- What it does: joins a bought swivel castor to the tail of a rocking steel arm on a rack-carrying vehicle.
- Castor: top plate 90 mm across the vehicle by 70 along it, four M6 clearance holes at ±35 and ±26 mm from the swivel. The screws go in from below. Trail 22 mm, any direction.
- Arm: 12 mm plate on edge, running lengthwise over the swivel's centre. Its lower edge can be cut to suit.
- Surroundings: both move up and down by 6 mm in a floor opening of 100 x 80 mm, centred on the swivel. They tilt with the arm, 3° each way, about a pivot 110 mm ahead of the swivel and 32 mm below the top of the castor's plate.
- Load: 1,400 N at the wheel, in an emergency stop with the load off centre.
- Quantity: 400 a year.

The arm is only 12 mm wide and the castor's screws stand 70 mm apart across it, so a flat plate has to spread the load. It is laser-cut from 8 mm S235 and welded to the arm.

Its outline is the castor's own, 90 x 70 mm with 8 mm corners. This backs the castor's plate fully and leaves 5 mm all round in the floor opening while the arm is level. At the ends of the swing the seat's top, 40 mm above the pivot, has moved 40 mm x sin 3° = 2 mm lengthwise, so about 3 mm is left at the front or rear edge.

The plate bends most when the castor trails sideways: 1,400 N x 22 mm = 31 N m on a section of 70 x 8 mm, 41 MPa. Strength would allow less thickness, but 8 mm gives full thread to the M6 screws, which reach 5.4 mm into it. The four holes are tapped, so nobody has to hold nuts above the castor while it is screwed on from below.

CAD program (CadQuery, mm):

```python
"""Castor seat."""

import cadquery as cq

CASTOR_PLATE = (90, 70)
CASTOR_HOLES = (2 * 35, 2 * 26)
SEAT_T = 8


def make_castor_seat():
    return (
        cq.Workplane("XY")
        .box(*CASTOR_PLATE, SEAT_T, centered=(True, True, False))
        .edges("|Z")
        .fillet(8)
        .faces(">Z")
        .workplane(origin=(0, 0, SEAT_T))
        .rarray(*CASTOR_HOLES, 2, 2)
        .hole(6)
    )


result = make_castor_seat()
```
